A robot hangs from a hollow roof beam shaped like a Y. The beam has a top and a bottom plate, and this part is the upright wall that closes it between the two branches.

Requirements, with x from the robot's axis toward the branches and y to each side:

- The plates are 12.7 mm thick and 152.4 mm apart.
- The wall's outer face runs straight across at x = 300 mm between y = −250 and 250 mm. It slants out to y = ±485 mm at x = 707 mm, then runs parallel to x as far as 935 mm.
- The plates reach at least 12 mm past that face; the bottom one reaches up to 135 mm, where it carries the robot's base.
- It is joined to both plates along its whole length.
- Robot and acceleration load the beam with up to 10 kN.
- Dry indoor air under the roof; 60 a year.

The wall has five flat runs. Cut separately, they would need four upright corner welds, each to be fitted and each pulling the beam out of line. One strip of 6.35 mm S235, laser-cut and folded four times, needs none: 60° at each end of the cross run, and 30° where each slanted run turns parallel to x. All bends go the same way with a 10 mm inner radius, so one press brake tool does them.

The strip is 152.4 mm high and fills the space between the plates. Their lip of at least 12 mm gives a ledge for a fillet weld along the outside.

A 96 mm hole sits in the middle of the cross run. Even if all 10 kN passed through that section, the remaining 56 × 6.35 mm would see 28 MPa. The part is powder-coated with the finished beam.

The model, in CadQuery:

```python
"""Crotch web. The origin is the middle of the cross run's outer face, 300 mm from the robot's axis.
Here x runs to the side (the brief's y), y up the wall and z toward the branches (the brief's x)."""

import math
import cadquery as cq

PLATE = 6.35
BEND_R = 10
WEB_H = 152.4
ROOF_END = 935
FORK_ANGLE = 30
CROTCH_X, CROTCH_Y, BRANCH_IN = 300, 250, 485
CROTCH_KNEE = CROTCH_X + (BRANCH_IN - CROTCH_Y) / math.tan(math.radians(FORK_ANGLE))
WEB_HOLE_D = 96

slope, half = math.radians(FORK_ANGLE), WEB_H / 2


def trough(t):
    """The filled space between the branches, grown by t at the bottom and the sides, with its bends rounded."""
    right = [
        (CROTCH_Y + t * math.tan(math.pi / 4 - slope / 2), -t),
        (BRANCH_IN + t, CROTCH_KNEE - CROTCH_X - t * math.tan(slope / 2)),
        (BRANCH_IN + t, ROOF_END - CROTCH_X),
    ]
    left = [(-x, z) for x, z in reversed(right)]
    return (
        cq.Workplane("XZ")
        .polyline(right + left)
        .close()
        .extrude(half, both=True)
        .edges("|Y and (not >Z)")
        .fillet(BEND_R + t)
    )


web = trough(PLATE).cut(trough(0))
web = web.cut(cq.Workplane("XY").circle(WEB_HOLE_D / 2).extrude(-PLATE))

result = web
```
